This piece is the flange under a pool cleaner's valve chamber, and the chamber's front wall. We need 50,000 a year, for chlorinated water and sun. The datum is the foot's centre on the floor, with z up and the front at −x.

- The ASA valve body stands on z = 23 at the middle, and its foot slopes down 0.6 degrees to each side. Its side walls are 56 mm apart, and its chamber ends at x = 42.
- Leave the flange open under the chamber. The water comes up there, and the flapper and the baffle plate go in that way.
- The front is open. Close it from x = −43 at z = 20, leaning back at 61 degrees from the floor. Carry the body's two 3 mm fins across, at z = 45 and 59.
- The body's rear bracket needs a prop under z = 33, near x = 52.
- A soft disc with a 120 mm hole turns just under z = 20 and must be covered.
- Four 3.5 × 12 mm thread-forming screws come up on a 100 mm circle at 45 degrees, heads at z = 7.5. The cover has 7.8 mm sockets for them from z = 11.5.
- A 3.5 × 13 mm screw comes up at (52.5, 0), head at z = 17.5. It holds the 2.5 mm baffle plate against the flange's underside. The plate's two tabs need slots in the front wall's edges, at y = ±24 and about z = 67.

A blocked inlet puts 0.3 bar of vacuum inside.

The piece has to be a lid over the disc, a screw plate and a front wall at once. I mould it in ASA, which stands the sun and takes solvent cement to the body. The mould parts on the plane of symmetry, and one slide forms the underside and the inside of the front wall.

The flange is 136 mm across, so it covers the disc's hole by 8 mm all round. Its bosses reach down to z = 11.5 and enter the cover's sockets. Their 2.8 mm holes end at z = 20.7. The flange's top slopes down 0.6 degrees to each side and lies at z = 22.6 there, which leaves 1.9 mm of flange above.

The front wall is 2.5 mm thick and bowed. Even as a flat strip 56 mm wide, 0.3 bar would stress it to about 11 MPa (0.03 × 56²/8 ÷ 1.04), well within ASA's strength.

Two lips, 3.3 mm high, lap the body's side walls and locate the joint. The rear screw's boss runs on up with a web to prop the bracket.

The model, in CadQuery:

```python
"""Valve base. The flange with its screw bosses, and the chamber's front wall, which stands between the body's side walls."""

import math
import cadquery as cq

WALL = 2.5
DRAFT = 1
FINE_DRAFT = 0.6
PLAY = 0.25
CEMENT_PLAY = 0.05
LEAN = 45
MID_T = 23
PIVOT_S = 119
SEAT_ANGLE = 24
NOSE_R = 3.5
FLANGE_R, FLANGE_Z, FLANGE_TOP = 68, 20, 23
CHAMBER_HALF, SIDE_DRAFT = 28, 0.75  # at the baffle; the side walls close in toward the notch
FRONT_X, FRONT_ANGLE, FRONT_R = -43, 61, 110
HOUSING_EDGE_R = 4
HOOD_X = (-36.5, 15)
HOOD_TOP = 45.5
HOOD_HALF = 50
FIN_THICK = 3
FINS = [  # height, front, radius of the sweep, corner (x, y), belly (x, y), tail x
    (45, -51, 144, (-22, 51), (18, 49), 57),
    (59, -41, 133, (-15, 46), (26, 44), 68),
]
FIN_SWEEP_X = -19
TAIL_FINS, TAIL_FIN_THICK = [(27.5, 67), (34, 76), (40.5, 82)], 2  # height, end; the lowest is on the base
LIP_X, LIP_THICK, LIP_HEIGHT = (18, 35), 1.1, 3  # the lap between base and side walls
BAFFLE_S = 37.5
TAB_HALF = 24
TAB_WIDTH = 5
BAFFLE_SCREW, BAFFLE_SCREW_LENGTH = (52.5, 0), 13
SCREW_CIRCLE_R, SCREW_SEAT_Z, BOSS_Z = 50, 7.5, 11.5
SCREW_D = 3.5
PILOT_D = 2.8
BOSS_D = 7.6
TIP_ROOM = 1.2
FOOT_SCREW_LENGTH = 12


def sin(degrees):
    return math.sin(math.radians(degrees))


def cos(degrees):
    return math.cos(math.radians(degrees))


def tan(degrees):
    return math.tan(math.radians(degrees))


ALONG, ACROSS = cq.Vector(cos(LEAN), 0, sin(LEAN)), cq.Vector(-sin(LEAN), 0, cos(LEAN))
SIDE = cq.Plane(origin=(0, 0, 0), xDir=ALONG, normal=(0, -1, 0))  # x is s, which climbs to the rear at LEAN; y is t, square to it, up and forward


def spot(s, t):
    return ALONG * s + ACROSS * t


def outline(corners):
    """A closed sketch through corners (x, y) or (x, y, radius)."""
    points = [cq.Vector(c[0], c[1], 0) for c in corners]
    sketch = cq.Sketch().face(cq.Wire.makePolygon(points, close=True))
    for x, y, radius in (c for c in corners if len(c) == 3):
        sketch = sketch.reset().vertices(cq.selectors.NearestToPointSelector((x, y, 0))).fillet(radius)
    return sketch.reset()


def oblong(x0, x1, y0, y1):
    return outline([(x0, y0), (x1, y0), (x1, y1), (x0, y1)])


def mirrored(half):
    """Corners on the +y side, followed by their images on the other."""
    return [*half, *[(x, -y, *radius) for x, y, *radius in reversed(half)]]


def turned(corners):
    """A solid of revolution about z from corners (r, z)."""
    return cq.Workplane("XZ").polyline(corners).close().revolve(360, (0, 0, 0), (0, 1, 0))


def drafted(sketch, half, plane="XZ"):
    """A sketch drawn out to both sides, narrowing away from its plane."""
    return cq.Workplane(plane).placeSketch(sketch).extrude(half, taper=FINE_DRAFT).mirror("XZ", union=True)


FOOT_SCREWS = [(SCREW_CIRCLE_R * cos(a), SCREW_CIRCLE_R * sin(a)) for a in range(45, 360, 90)]


def seat_vee(wall):
    """The two seats and the notch between them, seen from the side."""
    nose = NOSE_R + PLAY + wall
    apex, far = PIVOT_S + nose / sin(SEAT_ANGLE), 230
    return outline([(apex, MID_T, nose), (apex - far, MID_T + far * tan(SEAT_ANGLE)), (apex - far, MID_T - far * tan(SEAT_ANGLE))])


def between_sides(wall):
    """The room between the side walls, which is drafted along s."""
    half = [(s, CHAMBER_HALF + wall + (BAFFLE_S - s) * tan(SIDE_DRAFT)) for s in (-150, 200)]
    plane = cq.Plane(origin=ACROSS * -200, xDir=ALONG, normal=ACROSS)
    return cq.Workplane(plane).polyline(mirrored(half)).close().extrude(400)


def behind_front(wall):
    """The room behind the bowed front wall."""
    up = cq.Vector(cos(FRONT_ANGLE), 0, sin(FRONT_ANGLE))
    back = cq.Vector(sin(FRONT_ANGLE), 0, -cos(FRONT_ANGLE))
    plane = cq.Plane(origin=cq.Vector(FRONT_X, 0, FLANGE_Z) + back * FRONT_R, xDir=back, normal=up)
    return cq.Workplane(plane).cylinder(400, FRONT_R - WALL + wall)


def chamber(play):
    """The flapper's chamber, carried on through the front wall; with play, the room that the base may fill."""
    return drafted(seat_vee(-play), 40, SIDE).intersect(between_sides(-play))


def under_body():
    """All that lies under the flange's top, on which the body stands."""
    return drafted(oblong(-200, 300, -200, FLANGE_TOP), 100)


def lips():
    """The base's two lips, which lap the side walls on the inside."""
    (front, rear), rise = LIP_X, LIP_HEIGHT
    return (
        cq.Workplane("XZ", origin=(0, 40, 0))
        .polyline([(front - 4.8, FLANGE_TOP - 2), (rear + 4.8, FLANGE_TOP - 2), (rear - 1.2 * rise + 2.4, FLANGE_TOP + rise), (front + 1.2 * rise - 2.4, FLANGE_TOP + rise)])
        .close()
        .extrude(80)
        .intersect(between_sides(LIP_THICK))
    )


def fin_section(height, front, sweep_r, tail, y):
    """A fin's outline at y, seen from the side; it thins away from the middle."""
    inset = abs(y) * tan(0.55)
    half_thick = FIN_THICK / 2 - inset
    start, end = front - 5 + inset, tail + 5 - inset
    middle = (FIN_SWEEP_X + end) / 2
    outer, inner = sweep_r + half_thick, sweep_r - half_thick

    def on_sweep(radius, x):
        return (x, height + sweep_r - math.sqrt(radius**2 - (x - FIN_SWEEP_X) ** 2))

    return (
        cq.Workplane("XZ", origin=(0, y, 0))
        .moveTo(start, height - half_thick)
        .lineTo(FIN_SWEEP_X, height - half_thick)
        .threePointArc(on_sweep(outer, middle), on_sweep(outer, end))
        .lineTo(*on_sweep(inner, end))
        .threePointArc(on_sweep(inner, middle), (FIN_SWEEP_X, height + half_thick))
        .lineTo(start, height + half_thick)
        .close()
        .val()
    )


def fin(height, front, sweep_r, corner, belly, tail):
    """A fin that runs level round the front and sweeps up along both sides."""
    side = cq.Solid.makeLoft([fin_section(height, front, sweep_r, tail, y) for y in (-56, 0, 56)], True)
    plan = (
        cq.Workplane()
        .moveTo(*corner)
        .threePointArc((front, 0), (corner[0], -corner[1]))
        .threePointArc((belly[0], -belly[1]), (tail, -CHAMBER_HALF - 1))
        .lineTo(tail, CHAMBER_HALF + 1)
        .threePointArc(belly, corner)
        .close()
    )
    rounded = cq.Sketch().face(plan.val()).vertices("<X").fillet(22).reset()
    return cq.Workplane(obj=side).intersect(cq.Workplane().placeSketch(rounded).extrude(150))


def hood_profile():
    """The arch of a side window."""
    foot, (front, rear) = FLANGE_Z + 1, HOOD_X
    lean = 1 / tan(FRONT_ANGLE)
    return outline([(front + (foot - FLANGE_TOP) * lean, foot), (rear, foot), (rear, HOOD_TOP, 12), (front + (HOOD_TOP - FLANGE_TOP) * lean, HOOD_TOP, 9)])


def tail_fin(height, end, root):
    """A level fin of the rear bracket, from x = root back."""
    plan = outline(mirrored([(root, 1), (root + 0.4, 29), (end - 8, 21, 20), (end, 9, 12)]))
    level = drafted(oblong(0, 100, height - TAIL_FIN_THICK / 2, height + TAIL_FIN_THICK / 2), 32)
    return level.intersect(cq.Workplane().placeSketch(plan).extrude(60))


def rear_wall_x(height):
    """Where the lower seat's face lies at a height."""
    on_seat = spot(PIVOT_S + (NOSE_R + PLAY) / sin(SEAT_ANGLE), MID_T)
    return on_seat.x - (on_seat.z - height) / tan(LEAN + SEAT_ANGLE)


def pilot_hole(at, mouth, tip):
    """A cored hole for a screw."""
    profile = [(0, mouth), (PILOT_D / 2 + 0.5, mouth), (PILOT_D / 2, mouth + 0.5), (PILOT_D / 2, tip + TIP_ROOM), (0, tip + TIP_ROOM)]
    return turned(profile).translate((*at, 0))


def housing():
    """The chamber's outside, with its fins and hoods."""
    part = (
        drafted(seat_vee(WALL + 0.3), 40, SIDE)
        .intersect(behind_front(WALL))
        .intersect(between_sides(WALL))
        .intersect(cq.Workplane(origin=(0, 0, FLANGE_Z + 1)).box(1000, 1000, 500, centered=(True, True, False)))
    )
    part = part.faces("<Y or >Y").edges().filter(lambda e: e.Center().z > FLANGE_TOP).fillet(HOUSING_EDGE_R)
    for sizes in FINS:
        part = part.union(fin(*sizes))
    web = (
        cq.Workplane("XZ", origin=(0, 1, 0))
        .polyline([(-25, FINS[0][0]), (-33, FINS[0][0]), (-27, FINS[1][0]), (-17, FINS[1][0])])
        .close()
        .extrude(2)
    )
    part = part.union(web).union(drafted(hood_profile(), HOOD_HALF))
    # Slots for the baffle's tabs
    for side in (1, -1):
        slot = (
            cq.Workplane(SIDE)
            .workplane(offset=side * 34)
            .placeSketch(oblong(BAFFLE_S - 0.3, BAFFLE_S + WALL + 0.3, MID_T + 27, MID_T + 42))
            .extrude(-side * (34 - TAB_HALF + TAB_WIDTH / 2 + PLAY), taper=FINE_DRAFT)
        )
        part = part.cut(slot)
    return part


def base_opening():
    """The way up through the flange into the chamber."""
    return (
        cq.Workplane(origin=(0, 0, FLANGE_Z - 1))
        .placeSketch(oblong(-60, rear_wall_x(FLANGE_TOP) + 0.1, -40, 40))
        .extrude(70, taper=DRAFT)
        .intersect(between_sides(0))
        .intersect(behind_front(0))
    )


# Cemented to the body, since both in one piece need cores that draw at a slant to each other
(low, low_end), (middle, _) = TAIL_FINS[:2]
prop = middle - TAIL_FIN_THICK / 2 - CEMENT_PLAY
front = housing().intersect(chamber(CEMENT_PLAY)).cut(behind_front(0))
base = (
    turned([(0, FLANGE_Z), (FLANGE_R, FLANGE_Z), (FLANGE_R, FLANGE_TOP - 1.5), (FLANGE_R - 2, FLANGE_TOP + 0.5), (0, FLANGE_TOP + 0.5)])
    .intersect(under_body())
    .union(front)
    .union(lips())
)
# The baffle screw's boss and a web prop the body's rear bracket
boss = turned([(0, FLANGE_Z), (SCREW_D, FLANGE_Z), (SCREW_D, prop - 3.2), (SCREW_D - 1.2, prop), (0, prop)]).translate((*BAFFLE_SCREW, 0))
web = (
    cq.Workplane("XZ", origin=(0, WALL / 2, 0))
    .polyline([(BAFFLE_SCREW[0], FLANGE_Z + 1), (60, FLANGE_Z + 1), (low_end - 1, low), (low_end - 1, prop), (BAFFLE_SCREW[0], prop)])
    .close()
    .extrude(WALL)
)
base = base.union(boss).union(web)
base = base.union(tail_fin(low, low_end, rear_wall_x(low + TAIL_FIN_THICK / 2) + WALL + 0.6))
foot_bosses = (
    cq.Workplane(origin=(0, 0, FLANGE_Z))
    .pushPoints(FOOT_SCREWS)
    .circle(BOSS_D / 2)
    .extrude(BOSS_Z - FLANGE_Z, taper=DRAFT)
)
base = base.union(foot_bosses).cut(base_opening())
for at in FOOT_SCREWS:
    base = base.cut(pilot_hole(at, BOSS_Z, SCREW_SEAT_Z + FOOT_SCREW_LENGTH))
base = base.cut(pilot_hole(BAFFLE_SCREW, FLANGE_Z, FLANGE_Z - WALL + BAFFLE_SCREW_LENGTH))

result = base
```
